- Closes a water cannon's rotary joint and leads the water on into a pipe bend. 60 a year.
- Datum: joint axis, z = 0 at the barrel's lower mouth.
- Barrel: end face at z 123, 138 mm outside, 109.98 mm bore, six M6 holes on a 124 mm circle. A bearing's outer ring ends at z 105 in that bore and must be held down.
- Inside turns a nut, 100 mm across, from z 105 to 115. Above it a spindle of 81.7 mm reaches z 130, with an O-ring at 122 to 126 that needs an 82 mm bore.
- The bend is stainless pipe, 88.9 × 3 mm, starting at z 158.
- Water at 10 bar pushes the part off with 5.3 kN.

The part is welded to a stainless bend and its bore carries a seal, so it has to be stainless and true after welding. It is roughed from hollow 304 bar with stock on flange, spigot and seal bore, welded, and then finished.

A 109.9 mm spigot centres it in the barrel, and its foot at z 105 holds the bearing. Inside, a 102 mm recess clears the turning nut by 1 mm all round and 2 mm above.

The 82 mm seal bore opens to 83.6 mm over 2.4 mm at its lower end, so the O-ring slides in without being cut. Round the spindle 0.15 mm remains, too little for the ring to squeeze through easily.

The flange is 12 mm thick. Six M6 bolts share the thrust at 5,300 / 6 = 880 N each. Above it, a neck with the pipe's own 88.9 and 82.9 mm diameters gives an even butt weld.

CAD program (OpenSCAD, mm):

```openscad
// Top ring.

$fn = 192;

CLEAR_M6 = 6.6;  // clearance hole
PIPE_D = 88.9;
PIPE_WALL = 3;
PIPE_BORE = PIPE_D - 2 * PIPE_WALL;
BAND_D = 138;
BARREL_LONG = 123;
RING_THICK = 12;
PAN_NECK = 23;
RING_PCD = 124;
RING_BOLTS = 6;
RING_TOP = BARREL_LONG + RING_THICK;
UPPER_BEARING = [85, 110, 13];
UPPER_AT = 92;
NUT_AT = UPPER_AT + UPPER_BEARING[2];
NUT_D = 100;
NUT_HIGH = 10;
SEAL_D = 82;
eps = 0.01;

// The point at a distance from p on the way to q.
function toward(p, q, distance) = p + distance * (q - p) / norm(q - p);

// Half of a turned piece, from corners [diameter, z] or [diameter, z, chamfer].
module half_section(corners) {
    n = len(corners);
    p = [for (c = corners) [c[0] / 2, c[1]]];
    polygon([
        for (i = [0 : n - 1])
            each len(corners[i]) == 3
                ? [toward(p[i], p[(i + n - 1) % n], corners[i][2]),
                   toward(p[i], p[(i + 1) % n], corners[i][2])]
                : [p[i]]
    ]);
}

module circle_of(pcd, count, start = 0) {
    for (k = [0 : count - 1])
        rotate([0, 0, start + 360 * k / count])
            translate([pcd / 2, 0, 0])
                children();
}

module ring_section(neck) {
    foot = NUT_AT;
    spigot = UPPER_BEARING[1] - 0.1;
    face = BARREL_LONG;
    roof = NUT_AT + NUT_HIGH + 2;
    half_section([
        [NUT_D + 2, foot],
        [spigot, foot, 0.5],
        [spigot, face],
        [BAND_D, face],
        [BAND_D, RING_TOP, 2],
        [PIPE_D, RING_TOP],
        [PIPE_D, RING_TOP + neck, 1],
        [PIPE_BORE, RING_TOP + neck],
        [PIPE_BORE, RING_TOP + 1.8],
        [SEAL_D, RING_TOP],
        [SEAL_D, roof + 2.4],
        [SEAL_D + 1.6, roof],
        [NUT_D + 2, roof]
    ]);
}

neck = PAN_NECK;

difference() {
    rotate_extrude()
        ring_section(neck);
    circle_of(RING_PCD, RING_BOLTS)
        translate([0, 0, BARREL_LONG - eps])
            cylinder(d = CLEAR_M6, h = RING_THICK + 2 * eps);
}
```
